A servo motor's rear housing, 2,500 a year, carries the rotor's rear bearing, the holding brake and the encoder. All depths run back from its front joint. Sides and angles are as seen from the front, angles anticlockwise from the right. At the front joint it meets a 120 mm register with an O-ring and a 130 mm square outline, corners cut back 23.5 mm. On a 139 mm circle, M5 screws clamp it at 60° and every 90°, and other screws' heads, 9.2 mm wide and 6.2 high, stand at 30° and every 90°. The brake magnet, 112 mm outside and 58 inside, lies from 5.5 to 23.5 mm, on M5 screws on a 102 mm circle at 11°, 169° and 270°, put in from behind with a bonded seal under each head. The bearing, 47 by 14 mm, starts at 17 mm, with a 2 mm spring washer behind. At 36 mm the encoder brings a 37.95 mm pilot and M4 screws on a 92 mm circle at 52.5° and every 90°. A 24 mm square receptacle faces up, 72 mm above the axis, 29.5 left, 15.5 deep; its four M3 screws stand 17.5 mm apart in a square, round a 12 mm tail. Brake torque is 13.3 N m; expect splashes.

Bearing, magnet and front joint must share one axis, so spigot (119.95 mm), magnet register (112.1 mm) and bearing seat (47.02 mm) all open forwards and are turned in one chucking.

The bearing sits in a 55 mm boss that stands 6 mm into the magnet's 58 mm bore, which saves that length. The seat lets the bearing slide under its spring washer.

The lugs are thick beside the walls, so I cast it in A356 in a gravity die, parted on the front face and narrowing 1° to the rear. The octagonal encoder pad, 84 mm across, is also where the casting is fed. Three of the foreign screw heads get open notches. The fourth lies under the receptacle's pad and gets a closed pocket 6.6 mm deep. The encoder's threads are blind, since a through hole would lead water inside.

The model, in CadQuery:

```python
"""Brake housing.

The front joint is z = 0 and z points forward, so depths are negative; y points up.
HOUSING_AT, REAR_BEARING_AT and BRAKE_PLUG_AT are stations on the whole gear motor's axis, counted from its mounting face.
"""

import math
import cadquery as cq

SLIP = 0.05  # play of a spigot, taken off the spigot
RUN = 0.02  # play of the bearing in its seat
GASKET_T = 0.5  # two such gaskets lie further forward in the gear motor, and count in HOUSING_AT
DIE_DRAFT = 1
PAD_STOCK = 1.5  # a pad is cast so much higher, with draft, and milled level
CLEAR = {3: 3.4, 4: 4.5, 5: 5.5, 8: 9}
TAP_DRILL = {3: 2.5, 4: 3.3, 5: 4.2, 8: 6.8, 12: 10.5}
POINT = 140  # drill point
EDGE_BREAK = 0.3  # on the cut edges that a hand meets
CASE_L, RING_W, SHIELD_L, FRAME_L, TERMINAL_L, HOUSING_L = 82, 32, 50.5, 49.5, 28, 29.5
PAD_H = 6.5
RING_AT = -CASE_L - GASKET_T - RING_W / 2
SHIELD_AT = RING_AT - RING_W / 2 - GASKET_T
FRAME_AT = SHIELD_AT - SHIELD_L
TERMINAL_AT = FRAME_AT - FRAME_L
HOUSING_AT = TERMINAL_AT - TERMINAL_L
B6204 = (20, 47, 14, 8)
REAR_BEARING_AT = -260
MOTOR_W, NOTCH_AT, NOTCH_R, LUG_R = 130, 41.5, 12, 1.2
ROOT_R = 2  # where a cast pad or ridge meets a housing's side
SCREW_CIRCLE, TIE_ANGLE, REAR_ANGLE = 139, 30, 60
STATOR_D = 120
SPIGOT_L = 3.5
BRAKE_PLUG_AT, BRAKE_PLUG_SIDE, BRAKE_PAD_H = -258.5, -29.5, 72
SMALL_FLANGE = (24, 1.5)
SMALL_HOLES = 17.5
SMALL_BORE = 13
SHORT_TAP = (3, 4.8, 6)
RIDGE_D, REAR_EDGE, HEAD_ROOM, HEAD_NOTCH_L, HEAD_POCKET_L = 11.4, 0.6, 10, 9, 6.6
REAR_WALL, WAVE_T, ENCODER_PILOT_D = 6, 2, 38
YOKE_D = 112
BRAKE_CIRCLE = 102
YOKE_SCREWS = (11, 169, 270)
BASE_TAP = (4, 9.3, 10.4)  # blind, so that no water follows the thread
FLOOR_Z = REAR_WALL - HOUSING_L
WAVE_Z = REAR_BEARING_AT - B6204[2] - WAVE_T - HOUSING_AT
HOUSING_MOUTH = [(115.5, SPIGOT_L), (114.2, FLOOR_Z + 3)]
HOUSING_REGISTER = [(YOKE_D + 0.1, FLOOR_Z + 3, -0.5), (YOKE_D + 0.1, FLOOR_Z)]
HOUSING_TROUGH = [(80, FLOOR_Z), (78, WAVE_Z + 1, 2), (57, WAVE_Z + 1, 2), (55, FLOOR_Z + 6, 1)]
HOUSING_BORE = [(B6204[1] + RUN, FLOOR_Z + 6, -0.7), (B6204[1] + RUN, WAVE_Z), (ENCODER_PILOT_D, WAVE_Z), (ENCODER_PILOT_D, -HOUSING_L - PAD_H, -0.4),
                (ENCODER_PILOT_D + 2, -HOUSING_L - PAD_H)]
OCTAGON_W = 84
OCTAGON_FLAT = 57
ENCODER_CIRCLE = 92
BASE_SCREW_ANGLE = 52.5


def polar(radius, angle):
    return radius * math.cos(math.radians(angle)), radius * math.sin(math.radians(angle))


def cornered(sketch, corners):
    """The sketch with its corners nearest to (x, y, corner) rounded, or chamfered where corner is negative."""
    for x, y, corner in corners:
        vertex = sketch.reset().vertices(cq.selectors.NearestToPointSelector((x, y, 0)))
        sketch = vertex.fillet(corner) if corner > 0 else vertex.chamfer(-corner)
    return sketch.reset()


def outline(points):
    """A closed outline through (x, y) or (x, y, corner)."""
    sketch = cq.Sketch().polygon([p[:2] for p in points + points[:1]])
    return cornered(sketch, [p for p in points if len(p) > 2])


def turned(points):
    """A turned shape, from (diameter, z, corner)."""
    section = outline([(d / 2, *rest) for d, *rest in points])
    return cq.Workplane("XZ").placeSketch(section).revolve(360, (0, 0, 0), (0, 1, 0))


def cone(d):
    return d / 2 / math.tan(math.radians(POINT / 2))


def tapped(thread, depth, core_depth):
    """A blind tapped hole, down from z = 0."""
    core = TAP_DRILL[thread]
    return turned([(0, 0), (thread, 0), (thread, -depth), (core, -depth), (core, -core_depth), (0, -core_depth - cone(core))])


def top(side, height, z):
    """The plane of a pad on top of a housing."""
    return cq.Plane(origin=(side, height, z), xDir=(0, 0, 1), normal=(0, 1, 0))


def quarters(points):
    return [(x * c - y * s, x * s + y * c, *corner) for c, s in ((1, 0), (0, 1), (-1, 0), (0, -1)) for x, y, *corner in points]


def motor_points():
    half = MOTOR_W / 2
    return quarters([(half, NOTCH_AT, LUG_R), (NOTCH_AT, NOTCH_AT, NOTCH_R), (NOTCH_AT, half, LUG_R)])


def octagon():
    half, flat = OCTAGON_W / 2, OCTAGON_FLAT / 2
    return outline(quarters([(half, flat, 2), (flat, half, 2)]))


def housing_profile(side, width, height):
    """The motor's outline as cast, with a pad on top and ridges along the rear screws, all blended at their roots."""
    left, right, high = side - width / 2, side + width / 2, height + PAD_STOCK
    ridge_angles = (REAR_ANGLE + 90, REAR_ANGLE + 270)
    ridges = [cq.Location((0, 0, 0), (0, 0, 1), angle) * cq.Location((-SCREW_CIRCLE / 2, 0, 0)) for angle in ridge_angles]
    profile = (
        outline(motor_points())
        .push([(side, high / 2)])
        .rect(width, high)
        .reset()
        .push(ridges)
        .circle(RIDGE_D / 2)
        .reset()
        .clean()
    )
    corners = [(left, high, LUG_R), (right, high, LUG_R), (left, NOTCH_AT + NOTCH_R, ROOT_R), (right, MOTOR_W / 2, ROOT_R)]
    for angle in ridge_angles:
        x, y = polar(SCREW_CIRCLE / 2, angle)
        corners += [(math.copysign(MOTOR_W / 2, x), y + dy, ROOT_R) for dy in (-RIDGE_D / 4, RIDGE_D / 4)]
    return cornered(profile, corners)


def faced(body, height):
    """A housing's outside with its pad milled level, and the edges of pad and ends broken."""
    above = cq.Workplane("XY", origin=(0, height, 0)).box(2 * MOTOR_W, 10, 2 * MOTOR_W, centered=(True, False, True))
    return body.cut(above).faces(">Y or >Z or <Z").edges().chamfer(EDGE_BREAK)


def head_rooms():
    """Room for the heads of the tie screws: three open notches, and a pocket under the brake receptacle."""
    x, y = polar(SCREW_CIRCLE / 2, TIE_ANGLE)
    inner, low = x - HEAD_ROOM / 2, y - HEAD_ROOM / 2
    corner = outline([(inner, low, 3), (MOTOR_W / 2 + 3, low), (MOTOR_W / 2 + 3, NOTCH_AT + 3), (inner, NOTCH_AT + 3)])
    notch = cq.Workplane("XY").placeSketch(corner).extrude(HEAD_NOTCH_L, taper=3.5)
    rooms = (
        cq.Workplane("XY")
        .pushPoints([polar(SCREW_CIRCLE / 2, TIE_ANGLE + 90)])
        .circle(HEAD_ROOM / 2)
        .extrude(HEAD_POCKET_L, taper=3)
    )
    for angle in (0, 180, 270):
        rooms = rooms.union(notch.rotate((0, 0, 0), (0, 0, 1), angle))
    return rooms.mirror("XY")


def housing_body():
    """The brake housing's outside, solid, with the pads for the receptacle and the encoder; it tapers toward the rear."""
    body = (
        cq.Workplane("XY")
        .placeSketch(housing_profile(BRAKE_PLUG_SIDE, SMALL_FLANGE[0] + 2, BRAKE_PAD_H))
        .extrude(HOUSING_L, taper=DIE_DRAFT)
        .faces(">Z")
        .edges()
        .fillet(REAR_EDGE)
    )
    encoder_pad = cq.Workplane("XY", origin=(0, 0, HOUSING_L)).placeSketch(octagon()).extrude(PAD_H, taper=2)
    return body.union(encoder_pad).mirror("XY")


spigot = cq.Workplane("XY").circle((STATOR_D - SLIP) / 2).extrude(SPIGOT_L).faces(">Z").edges().chamfer(0.5)
cavity = turned([(0, SPIGOT_L)] + HOUSING_MOUTH + HOUSING_REGISTER + HOUSING_TROUGH + HOUSING_BORE
                + [(ENCODER_PILOT_D + 2, -HOUSING_L - PAD_H - 1), (0, -HOUSING_L - PAD_H - 1)])
base_tap = tapped(*BASE_TAP).rotate((0, 0, 0), (1, 0, 0), 180).val()
short_tap = tapped(*SHORT_TAP).val()

housing = faced(housing_body(), BRAKE_PAD_H).cut(head_rooms()).union(spigot).cut(cavity)
housing = (
    housing.copyWorkplane(cq.Workplane("XY", origin=(0, 0, SPIGOT_L)))
    .polarArray(SCREW_CIRCLE / 2, REAR_ANGLE, 360, 4)
    .hole(CLEAR[5])
    .pushPoints([polar(BRAKE_CIRCLE / 2, angle) for angle in YOKE_SCREWS])
    .hole(CLEAR[5])
)
housing = (
    housing.copyWorkplane(cq.Workplane("XY", origin=(0, 0, -HOUSING_L - PAD_H)))
    .polarArray(ENCODER_CIRCLE / 2, BASE_SCREW_ANGLE, 360, 4)
    .cutEach(lambda loc: base_tap.moved(loc), True)
)
housing = (
    housing.copyWorkplane(cq.Workplane(top(BRAKE_PLUG_SIDE, BRAKE_PAD_H, BRAKE_PLUG_AT - HOUSING_AT)))
    .pushPoints([(0, 0)])
    .hole(SMALL_BORE, 30)
    .rarray(SMALL_HOLES, SMALL_HOLES, 2, 2)
    .cutEach(lambda loc: short_tap.moved(loc), True)
)

result = housing
```
